Two motor cables must pass through the middle of a robot's forearm joint without touching the fast shaft round them or the grease. This part turns with the forearm and leads them through.

Datum: the machined face inside the forearm it mounts on. The web behind that face has a Ø20 hole and is 12 mm thick. From 21 to 72 mm behind the datum a hollow shaft of 21 mm bore spins at up to 2,750 rpm. A lip seal for a 20 mm shaft sits from 76 to 83 mm, and the wall behind it ends at 91 mm. The datum face is the floor of a Ø41 recess, with the spot faces of other screws just outside it.

The cables are 6 mm thick. Each ends in an 11 mm plug, which has to pass beside the other cable. A slit plastic liner of 15.5 mm bore follows them into this part and stands out 3 mm at each end, so that they touch no metal. The joint itself turns at 330°/s. 400 a year.

The plug and the other cable need 11 + 6 = 17 mm, so the bore is 17.5 mm. The seal fixes the outside at 20 mm. That leaves a wall of 1.24 mm, enough for a tube that carries no load.

It is turned from 6061-T6 and left bare. The seal's lip will wear a groove in it, so the sleeve must be checked whenever the seal is changed.

The outside is Ø19.98, a close fit in the web's hole, which keeps the long end central. It clears the spinning shaft by 0.5 mm all round. The tube reaches 90 mm behind the mounting face, through the seal and to within 1 mm of the wall's far side. Its end is chamfered only to Ø18.98, while a seal for a 20 mm shaft wants a lead-in from about Ø18. Turned on the tube, that would leave (18 − 17.5) / 2 = 0.25 mm of wall at the end and no room to chamfer the bore, where the cables are pulled in. So each time the sleeve is fitted, the tube goes in with a greased plug in its end, tapered from the tube's outside to below Ø18, which is drawn out from behind the wall before the cables follow; without it the end can turn or cut the lip.

A flange of Ø40 × 3 sits inside the recess with 0.5 mm to spare all round. Four M3 screws on a 31 mm circle hold it. The fit in the web's hole does not seal, so liquid gasket goes under the flange, in a closed ring between the hole and the screws; without it grease can creep forward to the cables. The greased plug passes that hole first, so the datum face is wiped clean before the flange closes on it.

CAD program (build123d, mm):

```python
"""Roll sleeve."""

import math
from typing import NamedTuple
from build123d import *

X, Y, Z = Vector(1, 0, 0), Vector(0, 1, 0), Vector(0, 0, 1)
SHOULDER_X, SHOULDER_Z = 110, 395
UPPER_ARM = 625
OFFSET = 125
LEAN, RISE = 38.5, 40.5
WORLD = Location()
SHOULDER = Pos(SHOULDER_X, 0, SHOULDER_Z)
ARM = SHOULDER * Rot(0, -90 - LEAN, 0)  # x along the upper arm
ARM_END = ARM * Pos(UPPER_ARM, 0, 0)
ELBOW = ARM_END * Rot(0, 90 + LEAN - RISE, 0)  # on J3, x along the forearm
ROLL = ELBOW * Pos(0, 0, OFFSET)  # on J4
LEAD_IN = 0.5
DRILL_POINT = 140
PITCH = {3: 0.5, 4: 0.7, 5: 0.8, 6: 1, 8: 1.25, 10: 1.5, 16: 1.5, 20: 1.5, 25: 1.5}  # fine from M16
TAP_DRILL = {3: 2.5, 4: 3.3, 5: 4.2, 6: 5, 8: 6.8, 10: 8.5, 16: 14.5, 20: 18.5, 25: 23.5}
CLEARANCE = {3: 3.4, 4: 4.5, 5: 5.5, 6: 6.6, 8: 9, 10: 11}
COUNTERBORE = {3: 6, 4: 8, 5: 10, 6: 11, 8: 15, 10: 18}
SLIP = 0.02


def facing(frame, way, x=0.0, y=0.0, z=0.0, across=None):
    """A place on a face of a link; its z points the way that the face looks."""
    return frame * Plane((x, y, z), x_dir=across or (Y if abs(way.X) == 1 else X), z_dir=way).location


def polar(radius, angle):
    return radius * math.cos(math.radians(angle)), radius * math.sin(math.radians(angle))


def ring(count, circle, start=0.0):
    return [polar(circle / 2, start + k * 360 / count) for k in range(count)]


def corners(width, height):
    return [(i * width / 2, j * height / 2) for i, j in ((1, 1), (-1, 1), (-1, -1), (1, -1))]


class Holes(NamedTuple):
    """Drilled holes, from the face at `at` downward."""

    name: str
    at: Location
    spots: list
    d: float
    depth: float
    thread: int = 0
    tap: float = 0
    sink: tuple = ()  # counterbore above the face: diameter, height
    through: bool = False
    reamed: bool = False
    point: float = DRILL_POINT
    mouth: float = 0  # a countersink of 90 degrees: its diameter at `at`


class Seat(NamedTuple):
    """A round bore or spot face that rises from its floor at `at`."""

    name: str
    at: Location
    d: float
    height: float
    fit: bool = False  # a register: finished, with a lead-in at its mouth
    spots: list = [(0, 0)]
    spigot: tuple = ()  # left standing in the middle: diameter, height
    lead: float | None = None

    @property
    def chamfer(self):
        return LEAD_IN * self.fit if self.lead is None else self.lead


class Flat(NamedTuple):
    """A milled face at `at`."""

    name: str
    at: Location
    length: float
    width: float
    height: float = 12
    corner: float = 10


class Track(NamedTuple):
    """A milled groove with round ends, on an arc about `at` and to either side of its x."""

    name: str
    at: Location
    radius: float
    angle: float  # from the middle to the centre of either end
    width: float
    height: float


class Screws(NamedTuple):
    """Cap screws whose heads bear at `at`, and which clamp `grip` millimetres."""

    name: str
    size: int
    length: int
    grip: float
    at: Location
    spots: list

    def places(self):
        return [self.at * Pos(*spot) for spot in self.spots]

    @property
    def title(self):
        return self.name.partition(",")[0]

    def clear(self, sink=0.0, depth=None):
        bore = (COUNTERBORE[self.size], sink) if sink else ()
        return Holes(self.title, self.at, self.spots, CLEARANCE[self.size], depth or self.grip, sink=bore, through=True)

    def tapped(self, through=0.0, deeper=0.0):
        return threads(self.title, self.at * Pos(0, 0, -self.grip), self.spots, self.size, self.length - self.grip + deeper, through)


def threads(name, at, spots, size, engaged, through=0.0):
    tap = through or math.ceil(2 * (engaged + 1.6 * PITCH[size])) / 2
    return Holes(name, at, spots, TAP_DRILL[size], through or tap + math.ceil(4 * PITCH[size]) / 2, size, tap, through=bool(through))


class Round(NamedTuple):
    """A turned shape along z: rows of (diameter, from, to), outside and inside."""

    outer: list
    inner: list = []


ROLL_FACE_X = 194
SLEEVE_D, SLEEVE_BORE = 20, 17.5  # a wrist motor's plug passes the bore beside the other motor's lead; the slit liner follows them
TUBE_FLANGE = 12
ROLL_SLEEVE_AT = facing(ROLL, X, ROLL_FACE_X + TUBE_FLANGE)
# Fitted with a greased, tapered plug in its end, which spares the seal's lip, and with liquid gasket under the flange
ROLL_SLEEVE = Round([(SLEEVE_D - SLIP, -90, 0), (40, 0, 3)], [(SLEEVE_BORE, -90, 3)])
SLEEVE_SCREWS = Screws("Sleeve screw", 3, 8, 3, ROLL_SLEEVE_AT * Pos(0, 0, 3), ring(4, 31))


def outline(points):
    """A closed sketch through the points; a third number rounds that corner."""
    if sum(a[0] * b[1] - b[0] * a[1] for a, b in zip(points, [*points[1:], points[0]])) < 0:
        points = points[::-1]
    with BuildSketch() as sketch:
        Polygon(*(p[:2] for p in points), align=None)
        for p in points:
            if len(p) > 2:
                fillet(sketch.vertices().sort_by_distance((*p[:2], 0))[0], p[2])
    return sketch.sketch


def rectangle(width, height, radius, x=0.0, y=0.0):
    if 2 * radius >= height:
        return Pos(x, y) * slot(width, height)
    return outline([(x + u, y + v, radius) for u, v in corners(width, height)])


def slot(length, width):
    with BuildSketch() as sketch:
        SlotOverall(length, width)
    return sketch.sketch


def spin(points, at=WORLD, mode=Mode.ADD):
    """Revolves (radius, z) points about the z of `at`."""
    return revolve(at * (Plane.XZ * outline(points)), Axis(at.position, Plane(at).z_dir), mode=mode)


def flank(rows, inside=False, lead=LEAD_IN):
    """The (radius, z) line of rows of diameters, with a lead-in on each edge that stands out."""
    way, points = -1 if inside else 1, []
    for k, (d, start, end) in enumerate(rows):
        for z, other, along in ((start, rows[k - 1] if k else None, 1), (end, rows[k + 1] if k + 1 < len(rows) else None, -1)):
            proud = way * (d - other[0]) / 2 if other else 2 * lead
            size = min(lead, (end - start) / 4) if proud >= 2 * lead else 0
            points += [(d / 2 - way * size, z), (d / 2, z + along * size)][::along] if size else [(d / 2, z)]
    return points


def section_of(shape, lead=LEAD_IN):
    """Half the section of a Round."""
    start, end = shape.outer[0][1], shape.outer[-1][2]
    inner = shape.inner
    if inner and inner[0][1] > start:
        inner = [(0, start, inner[0][1]), *inner]
    if inner and inner[-1][2] < end:
        inner = [*inner, (0, inner[-1][2], end)]
    line = [(0, z) if r <= lead else (r, z) for r, z in flank(inner, True, lead)] if inner else [(0, start), (0, end)]
    axis = [k for k, (r, z) in enumerate(line) if r == 0]
    line = [p for k, p in enumerate(line) if k not in axis[1:-1]]
    return flank(shape.outer, lead=lead) + line[::-1]


def tool_of(feature):
    """What a feature takes away at one spot, in its own place."""
    with BuildPart() as tool:
        if isinstance(feature, Flat):
            extrude(rectangle(feature.length, feature.width, feature.corner), feature.height)
        elif isinstance(feature, Track):
            with BuildSketch():
                with BuildLine(mode=Mode.PRIVATE) as middle:
                    CenterArc((0, 0), feature.radius, -feature.angle, 2 * feature.angle)
                SlotArc(middle.edge(), feature.width)
            extrude(amount=feature.height, dir=Z)
        elif isinstance(feature, Seat):
            r, top = feature.d / 2, feature.height
            floor = [(0, feature.spigot[1]), *flank([(feature.spigot[0], -2, feature.spigot[1])])[:1:-1], (feature.spigot[0] / 2, 0)] if feature.spigot else [(0, 0)]
            mouth = [(r, top - feature.chamfer), (r + feature.chamfer, top)] if feature.chamfer else [(r, top)]
            spin([*floor, (r, 0), *mouth, (0, top)])
        else:
            r, over = (feature.thread or feature.d) / 2, 1.5
            head = [(0, feature.sink[1]), (feature.sink[0] / 2, feature.sink[1]), (feature.sink[0] / 2, 0), (r, 0)] if feature.sink else [(0, over), (r, over)]
            if feature.mouth:
                head = [(0, over), (feature.mouth / 2 + over, over), (r, r - feature.mouth / 2)]
            if feature.through:
                spin([*head, (r, -feature.depth - over), (0, -feature.depth - over)])
            else:
                core = [(r, -feature.tap), (feature.d / 2, -feature.tap)] if feature.thread else []
                spin([*head, *core, (feature.d / 2, -feature.depth), (0, -feature.depth - feature.d / 2 / math.tan(math.radians(feature.point / 2)))])
    return tool.part


def machine(features, place=WORLD):
    """Cuts the features out of the part in hand, which sits at `place` in the robot."""
    for feature in features:
        at, tool = place.inverse() * feature.at, tool_of(feature)
        add([at * Pos(*spot) * tool for spot in getattr(feature, "spots", [(0, 0)])], mode=Mode.SUBTRACT)


ROLL_SLEEVE_HOLES = [SLEEVE_SCREWS.clear()]
shape = ROLL_SLEEVE
features = ROLL_SLEEVE_HOLES
place = ROLL_SLEEVE_AT
lead = LEAD_IN

with BuildPart() as piece:
    spin(section_of(shape, lead))
    machine(features, place)

result = piece.part
```
